When a carriage is off its rail, something must stop two rows of 8 mm balls from falling into the empty channel, and this part does so for one side. Measured from the rail's centre plane and seat, the balls' centres are 18.5 mm out at heights of 17.5 and 28 mm. The steel body holds them from outside, with a nose between the rows and outer groove edges 18.9 mm out, at heights of 13.3 and 32.2 mm; the rail's waist comes to 12.5 mm between heights of 19.6 and 25.9 mm, and widens at 45° above and below. End pieces 102.5 mm apart offer sockets 1.9 mm square and 5.3 mm deep, 14.9 mm out and 22.75 mm up, and the whole runs at -10 to 80 °C. Production is 40,000 a year.

The space is a narrow bar between rail, balls and nose, held only at its ends, so stiffness decides the material: glass-filled polyamide, moulded and parted along its plane of symmetry.

- **Section:** 8 mm high on the rail side, hollowed by two 8.5 mm ball tracks to a 2 mm web. Its corners leave a 7.1 mm way out past the body's groove edges, too narrow for an 8 mm ball.
- **Rail side:** 13 mm from the centre, 0.5 mm clear of the waist. Its 0.85 mm chamfers clear the rail's slopes by 0.4 mm.
- **Length:** 101.9 mm, which leaves 0.6 mm to grow with heat.
- **Tenons:** 1.7 mm square and reaching 5 mm into the end pieces, with 0.1 mm of play a side and chamfered tips for blind entry.

It can still bow if balls are knocked against it with no rail behind.

The model, in build123d:

```python
"""Ball retainer. x runs out from the rail's centre plane, y up from its seat, z along the rail from mid-length;
names ending in _Y are places along x, those in _Z heights along y."""

import math
from build123d import *

DRAFT = 0.6
ROW_Y = 18.5
ROW_Z = (17.5, 28)
MID_Z = sum(ROW_Z) / 2
RETURN_D = 8.5
BODY_L = 102.5
RETAINER_Y, RETAINER_H, RETAINER_CHAMFER, RETAINER_L = 13, 8, 0.85, BODY_L - 0.6  # room to grow at 100 C
TENON_W = 1.7
TENON_L = 5
TENON_Y = 14.9

half = RETAINER_H / 2
back = RETAINER_Y + half * math.tan(math.radians(DRAFT))
side = [(back, half - RETAINER_CHAMFER), (back + RETAINER_CHAMFER, half), (ROW_Y, half)]
with BuildPart() as retainer:
    with BuildSketch():
        Polygon((RETAINER_Y, MID_Z), *[(y, MID_Z - z) for y, z in side], *[(y, MID_Z + z) for y, z in reversed(side)], align=None)
        with Locations(*[(ROW_Y, z) for z in ROW_Z]):
            Circle(RETURN_D / 2, mode=Mode.SUBTRACT)
    extrude(amount=RETAINER_L / 2, both=True)
    with Locations((TENON_Y, MID_Z)):
        Box(TENON_W, TENON_W, BODY_L + 2 * TENON_L)
    ends = retainer.edges().group_by(Axis.Z)
    chamfer(ends[0] + ends[-1], 0.5)

result = retainer.part
```
